The movable wall of a board rack slides between two steel plates on four feet. This is one of the two right-hand feet; 12,000 are needed a year.

Datum: x from the upright's centre line, y back from the wall's slot floor, z from the plate.

- Track along y: a rail 15 mm wide and 11 mm high at x = 0, with a gear rack out to x = -20.5. Its end stops, which reach out to x = 17, are 378 mm apart; travel is 340 mm.
- Upright: hollow 37 mm wide, y = 6.5 to 17.5, ending at z = 20.35. Two 3.5 mm tapping screws enter from behind at x = 0, z = 32.35 and 42.35.
- Pinion 15.2 mm across and 11 mm long, on a 6 mm shaft at y = 10, z = 9.6. The shaft enters from -x.
- Panels rest at z = 23.4.
- Clamp: a 6 mm bolt at x = 30, y = 15. Its cam presses at z = 6 with up to 450 N.
- The wall has 0.3 mm of play over 550 mm of height and may lean 2 mm. The foot may reach to y = -83. At full travel its front end lies under the fixed wall, whose uprights end at z = 20.5.
- It must conduct static, and run dry.

A lean of 2 mm needs a sole at least 0.3 x 550 / 2 = 83 mm long. A runner beside the track reaches forward to y = -82, which makes the sole 102 mm and the lean 1.6 mm. The part over the track is 378 - 340 = 38 mm long, so it meets the stops at both ends of the travel.

The material is conductive polycarbonate with carbon fibre, which earths the wall and stiffens the runner. It is moulded with two slides, and most walls are 2.2 to 2.8 mm thick.

A plug 26 mm high enters the upright, flat against the screwed wall, with 3 mm pilot holes. Two closed boxes in it take the runner's moment. A shoulder carries the upright and a ledge the panels. A pocket shuts the pinion in, so it needs no clip. The foot for the clamp is 6 mm high, cored on the boards' side but solid under the cam.

The model, in CadQuery:

```python
"""Right slider. Bridges the track, plugs into the upright, and carries pinion, panels and clamp; its buffer meets the inner stop."""

import math

import cadquery as cq

HEIGHT = 570
DRAFT, CORE_DRAFT, EDGE = 1, 0.6, 0.5
RIM = 10
KEY_X = 222
PANEL_T = 2.5
BOARD_GAP, LEAST_GAP = 391, 51  # slot floor to slot floor, for boards 390 to 50 wide
SEAT_Y = 5
PANEL_Z = 23.4
UPRIGHT_X = 192
UPRIGHT_W = 40
UPRIGHT_D = 14
ALU_T = 1.5
UPRIGHT_Z = 20.5
CROSSBAR_H = 34
SCREW_COLUMN = 10
PLUG_PILOT = 3
WALL_PLAY = 0.3  # of the movable wall between the plates
PLAY = 0.2
PROFILE_PLAY = 0.3
TRACK_L = 378
RAIL_W = 15
RAIL_H = 11
PEG_X = -17
PEG_SLOT_W = 7
MODULE = 0.8
TEETH = 17
RACK_BASE = 1.8
SLIDER_IN, SLIDER_D, SLIDER_T, TRACK_PLAY = -30, 20, 2.2, 0.5
RUNNER_L, RUNNER_W, RUNNER_H, RUNNER_T = 82, 8.8, 19, 2.8
FOOT_X, FOOT_H = 39, 6
PLUG_H, BOSS_D, POCKET_W, CELL_FLOOR, BEARING_L = 26, 7.5, 5, 1.5, 10
SHAFT_D = 6
BOLT_Y = 15
BOLT_D = 6
INSIDE = HEIGHT - 2 * RIM
TRAVEL = BOARD_GAP - LEAST_GAP
KEY_L = TRACK_L - SLIDER_D
BUFFER_L = KEY_L - TRAVEL  # makes the part over the track as long as the distance between the stops less the travel
FACE_Y = SEAT_Y + UPRIGHT_D
UPRIGHT_L = INSIDE - 2 * UPRIGHT_Z
SOLE_TO_SOLE = INSIDE - WALL_PLAY
SHOULDER_Z = (SOLE_TO_SOLE - UPRIGHT_L) / 2  # the uprights' ends seat on the sliders' shoulders
BOSS_Z = SHOULDER_Z + CROSSBAR_H / 2
COLUMN = [(0, BOSS_Z - SCREW_COLUMN / 2), (0, BOSS_Z + SCREW_COLUMN / 2)]
PLUG_X, PLUG_Y = UPRIGHT_W / 2 - ALU_T - PROFILE_PLAY, (SEAT_Y + ALU_T + PROFILE_PLAY, FACE_Y - ALU_T)
RACK_X = PEG_X - PEG_SLOT_W / 2
PITCH_R = MODULE * TEETH / 2
SHAFT_Y, SHAFT_Z = SLIDER_D / 2, RACK_BASE + 1.25 * MODULE + PITCH_R


def drafted(across, along, height, z=0, angle=DRAFT, corner=0):
    """A block between its edges at z, narrowing with draft over its height."""
    (x0, x1), (y0, y1) = across, along
    outline = cq.Sketch().rect(abs(x1 - x0), abs(y1 - y0))
    if corner:
        outline = outline.vertices().fillet(corner).reset()
    return (
        cq.Workplane("XY", origin=((x0 + x1) / 2, (y0 + y1) / 2, z))
        .placeSketch(outline)
        .extrude(height, taper=angle)
    )


def slider_block():
    """The outside of a slider's body, foot, buffer and runner."""
    block = drafted((SLIDER_IN, UPRIGHT_W / 2), (0, SLIDER_D), SHOULDER_Z)
    for reach, ahead, height in ((FOOT_X, 0, FOOT_H), (UPRIGHT_W / 2, BUFFER_L, RUNNER_H),
                                 (SLIDER_IN + RUNNER_W, RUNNER_L, RUNNER_H)):
        block = block.union(drafted((SLIDER_IN, reach), (-ahead, SLIDER_D), height))
    return block


def plug_cores():
    """Pockets and pilot holes in a slider's plug."""
    face = cq.Workplane("XZ", origin=(0, PLUG_Y[1], 0))
    depth = PLUG_Y[1] - PLUG_Y[0]
    pocket_d = depth - SLIDER_T
    z0, z1 = SHOULDER_Z + 1, BOSS_Z + SCREW_COLUMN / 2
    boss = cq.Solid.makeCone(BOSS_D / 2, BOSS_D / 2 + pocket_d * math.tan(math.radians(DRAFT)), pocket_d)
    bosses = face.pushPoints(COLUMN).eachpoint(lambda loc: boss.moved(loc), True)
    pilots = face.pushPoints(COLUMN).circle(PLUG_PILOT / 2).extrude(depth)
    return (
        face.center(0, (z0 + z1) / 2)
        .rect(POCKET_W, z1 - z0)
        .extrude(pocket_d, taper=DRAFT)
        .cut(bosses)
        .union(pilots)
    )


tunnel = (RACK_X - TRACK_PLAY, RAIL_W / 2 + TRACK_PLAY)
gear_room = PITCH_R + MODULE + TRACK_PLAY
legs = (SLIDER_IN + RUNNER_T, SLIDER_IN + RUNNER_W - RUNNER_T), (tunnel[1] + SLIDER_T, UPRIGHT_W / 2 - SLIDER_T)

slider = drafted((-PLUG_X, PLUG_X), (PLUG_Y[0], FACE_Y), PLUG_H, SHOULDER_Z, CORE_DRAFT)
# flat against the upright's screwed wall
slider = slider.cut(
    cq.Workplane("XY", origin=(0, PLUG_Y[1], SHOULDER_Z - 1))
    .box(UPRIGHT_W, UPRIGHT_D, PLUG_H + 2, centered=(True, False, False))
)
slider = slider.cut(plug_cores())
for s in (-1, 1):  # two closed boxes take the runner's moment
    slider = slider.cut(
        drafted((s * (POCKET_W / 2 + SLIDER_T), s * (PLUG_X - SLIDER_T)), (PLUG_Y[0] + SLIDER_T, PLUG_Y[1] - SLIDER_T),
                CELL_FLOOR - PLUG_H, SHOULDER_Z + PLUG_H, CORE_DRAFT, corner=1)
    )
slider = slider.union(slider_block())
# ledge under the panels
slider = slider.union(drafted((-PLUG_X, PLUG_X), (EDGE, EDGE + PANEL_T), PANEL_Z - SHOULDER_Z, SHOULDER_Z))
# tunnel over the track
slider = slider.cut(drafted(tunnel, (-BUFFER_L - 1, SLIDER_D + 1), RAIL_H + TRACK_PLAY))
# pinion pocket and coring
slider = slider.cut(
    drafted((RACK_X, -RAIL_W / 2), (SHAFT_Y - gear_room, SHAFT_Y + gear_room), SHOULDER_Z - SLIDER_T, corner=1)
)
for across in (*legs, (SLIDER_T - RAIL_W / 2, RAIL_W / 2)):
    slider = slider.cut(drafted(across, (SLIDER_T, SLIDER_D - SLIDER_T), SHOULDER_Z - SLIDER_T, corner=1))
# runner and buffer are channels
for across, ahead in ((legs[0], RUNNER_L), (legs[1], BUFFER_L), ((RACK_X, RAIL_W / 2), BUFFER_L)):
    slider = slider.cut(drafted(across, (SLIDER_T - ahead, 0), RUNNER_H - SLIDER_T, corner=1))
# the foot is cored, but stays solid under the cam
slider = slider.cut(
    drafted((UPRIGHT_W / 2, FOOT_X - SLIDER_T), (SLIDER_T, 2 * BOLT_Y - SLIDER_D), FOOT_H - SLIDER_T)
)
slider = slider.cut(
    cq.Workplane("XY", origin=(KEY_X - UPRIGHT_X, BOLT_Y, -1)).circle(BOLT_D / 2 + PLAY).extrude(FOOT_H + 2)
)
slider = slider.cut(
    cq.Workplane("YZ", origin=(SLIDER_IN, SHAFT_Y, SHAFT_Z)).circle((SHAFT_D + PLAY) / 2).extrude(BEARING_L)
)

result = slider
```
